A log grapple's cylinder and the link to its second jaw both act on one pin, held in two levers of the first jaw that reach from 54 to 74 mm each side of the middle; 200 pins are needed a year. The rod's eye is 44 mm wide, centred 31 to the rear, with a 40 mm bore, and pushes with up to 151 kN, or 166 kN when a blow on the jaw lifts the locked oil to its relief's 330 bar, while the link's 40 mm bush fills the front side from 53.5 to 8.5 beyond the middle and pulls against it or goes slack. Hoses leave 15 mm free behind the rear lever, where a stop 10 mm high stands 21.5 from the pin's axis so that the pin turns with the levers.

The worst bending comes with the link slack. Even if the levers held the pin only at their middles, 151 kN spread over the eye's width would give 3.1 kN m, and 490 MPa in a 39.9 mm shank; the 166 kN of a blow would give 540. 42CrMo4 yields at about 650. The shank is turned, induction hardened, ground and hard chromed, because eye and bush both rub on it.

The head is 10 mm thick and 56 across, which stays inside the 15 mm left by the hoses. A flat on it, 21 mm from the axis, meets the stop with 0.5 mm of play.

At the other end an M10 thread, 20 deep, takes a screwed-on cap, which is shorter than a nut on a threaded tail. The shank measures 149 mm over levers of 148, so the cap tightens on the pin and the levers are not pinched. A 1 mm chamfer leads it through the bores.

The part in build123d (millimetres):

```python
"""Drive pin. Its head points up z, which is to the rear; z = 0 is the head's seat on the rear lever, 74 behind the middle."""

import math
from build123d import *

DRIVE_D = 40
PIN_PLAY = 0.1
DRIVE_FLOAT = 1
LEAD = 1  # lead-in chamfer of bores and pins
UNDERCUT = (0.5, 1, 3)  # depth and root radius, floor and width of the groove where a ground face meets a shoulder
LEVER_OUT = 74  # from the middle to the outer face of each lever
PIN_HEAD_T = 10
DRIVE_HEAD_D = 56
DRIVE_FLAT = 21
CAP_T = 8
CAP_SCREW = (10, 25)
DRIVE_PIN_L = 2 * LEVER_OUT + DRIVE_FLOAT
COARSE = {6: 1, 8: 1.25, 10: 1.5, 12: 1.75, 16: 2}
TAP_DRILL = {6: 5, 8: 6.8, 10: 8.5, 12: 10.2, 16: 14}


def turned(*points):
    """A solid of revolution about Z through (diameter, z) points."""
    with BuildPart() as part:
        with BuildSketch(Plane.XZ):
            with BuildLine():
                Polyline(*[(d / 2, z) for d, z in points], close=True)
            make_face()
        revolve(axis=Axis.Z)
    return part.part


def drilled(*steps, point=140):
    """A stepped blind hole down from z = 0: (diameter, depth) of each step; the last ends in the drill's point."""
    points, top = [(0, 0)], 0
    for d, depth in steps:
        points += [(d, -top), (d, -depth)]
        top = depth
    return turned(*points, (0, -top - steps[-1][0] / 2 / math.tan(math.radians(point / 2))))


def blind_thread(d, depth):
    return drilled((d, depth), (TAP_DRILL[d], depth + 1.5 * COARSE[d]))


def undercut(d, z, way):
    """The groove in a ground diameter d at a shoulder z, as points from the shoulder onward."""
    depth, floor, width = UNDERCUT
    return [(d - 2 * depth, z), (d - 2 * depth, z + way * floor), (d, z + way * width)]


def undercut_root(part, d, z):
    return min(bore_edges(part, d - 2 * UNDERCUT[0]), key=lambda e: abs(e.center().Z - z))


def bore_edges(part, d):
    return [e for e in part.edges().filter_by(GeomType.CIRCLE) if abs(e.radius - d / 2) < 1e-4]


CAP_TAPPED = CAP_SCREW[1] - CAP_T + 3

d = DRIVE_D - PIN_PLAY
with BuildPart() as part:
    add(turned((0, PIN_HEAD_T), (DRIVE_HEAD_D - 2 * LEAD, PIN_HEAD_T), (DRIVE_HEAD_D, PIN_HEAD_T - LEAD), (DRIVE_HEAD_D, 0), *undercut(d, 0, -1),
               (d, LEAD - DRIVE_PIN_L), (d - 2 * LEAD, -DRIVE_PIN_L), (0, -DRIVE_PIN_L)))
    fillet(undercut_root(part, d, 0), UNDERCUT[0])
    with Locations((DRIVE_FLAT, 0)):
        Box(DRIVE_HEAD_D, DRIVE_HEAD_D, PIN_HEAD_T, align=(Align.MIN, Align.CENTER, Align.MIN), mode=Mode.SUBTRACT)  # bears on the pin stop
    with Locations(Pos(0, 0, -DRIVE_PIN_L) * Rot(180, 0, 0)):
        add(blind_thread(CAP_SCREW[0], CAP_TAPPED), mode=Mode.SUBTRACT)

result = part.part
```
